The visible front of a three-dial combination lock, let into the wall of an instrument case. Origin: the plate's centre on the wall's surface; x runs toward the hasp, z outward.

- Wall: an opening up to 60 mm long and 27 mm wide, to be covered; holes for 3 mm rivets at x ±29, y ±15.
- Lock frame: flanges 1 mm thick on the wall, within 64 x 38 mm, to be clamped and hidden.
- Dials: 18 mm in diameter, 5 mm wide, at x -8, 0 and 8, axis at z -4.5. They must stand at least 2 mm proud.
- Button stem: 5 x 6.5 mm at x -20.5, moving 3.2 mm toward -x, stopped at both ends.
- Code tab: 3 x 11 mm, from x 11.8, moving 2.7 mm toward +x, stopped at both ends.
- Hasp tongue: 2 x 15.5 mm at x 21, pulling along y with up to 50 N.
- 2,000 a year; handled daily.

The flanges have to disappear under the plate, so it is a shallow pan, not a flat sheet: 68 x 42 mm, 2 mm high, in 1 mm steel. The 1 mm hollow takes the flanges while the rim meets the wall. The outer edge is rounded to R2 and the corners to R4.

The dials reach z 4.5, so they stand 2.5 mm above the plate. At the plate's underside a dial is 14.2 mm across, and its window is 15.6 x 5.5 mm. The stem's slot is 5 + 3.2 = 8.2 mm long and the tab's 3 + 2.7 = 5.7 mm, so their ends are the stops.

The tongue's slot is 2.8 x 16.3 mm, and its short edge takes the pull: 50 / (2 x 1) = 25 MPa, low for mild steel. The narrowest web, between the last window and the tab's slot, is 1.05 mm, just over the one thickness that piercing needs. The blank is laser-cut, pressed, pierced and then nickel-plated.

The part in CadQuery (millimetres):

```python
"""Face plate."""

import cadquery as cq

RIVET_HOLE = 3.1
FACE_L, FACE_W, FACE_R, SHEET = 68, 42, 4, 1
FACE_Z = 2 * SHEET
LOCK_RIVETS = [(x, y) for x in (-29, 29) for y in (-15, 15)]
DIAL_PITCH = 8
DIALS_X = (-DIAL_PITCH, 0, DIAL_PITCH)
DIAL_WINDOW = (5.5, 15.6)
SLEEVE_X = -5.2
PLAY = 0.2
BUTTON_TRAVEL = 3.2
STEM_X = -20.5
STEM = 5
STEM_W = 6.5
TAB_T = 3
TAB_W = 11
CODE_TRAVEL = 2.7
STACK_END = DIALS_X[-1] + SLEEVE_X + DIAL_PITCH
TAB_X = STACK_END + SHEET
HASP_X = 21
TONGUE_T = 2
TONGUE_W = 15.5
FACE_SLOTS = [  # middle, length and width of the openings for the dials, the button's stem, the red tab and the hasp's tongue
    *[(x, *DIAL_WINDOW) for x in DIALS_X],
    (STEM_X - BUTTON_TRAVEL / 2, STEM + BUTTON_TRAVEL, STEM_W + 2 * PLAY),
    (TAB_X + (TAB_T + CODE_TRAVEL) / 2, TAB_T + CODE_TRAVEL, TAB_W + 2 * PLAY),
    (HASP_X, TONGUE_T + 4 * PLAY, TONGUE_W + 4 * PLAY),
]


def pan(inset=0):
    """The pressed shape of the face plate."""
    return (
        cq.Workplane("XY")
        .workplane(offset=-FACE_Z)
        .rect(FACE_L - 2 * inset, FACE_W - 2 * inset)
        .extrude(2 * FACE_Z - inset)
        .edges("|Z")
        .fillet(FACE_R - inset)
        .faces(">Z")
        .edges()
        .fillet(FACE_Z - inset)
    )


upper_half = cq.Workplane("XY").box(2 * FACE_L, 2 * FACE_W, 2 * FACE_Z, centered=(True, True, False))
face = pan().cut(pan(SHEET)).intersect(upper_half)

for x, length, width in FACE_SLOTS:
    face = face.cut(cq.Workplane("XY").center(x, 0).rect(length, width).extrude(FACE_Z))

face = face.cut(cq.Workplane("XY").pushPoints(LOCK_RIVETS).circle(RIVET_HOLE / 2).extrude(FACE_Z))

result = face
```
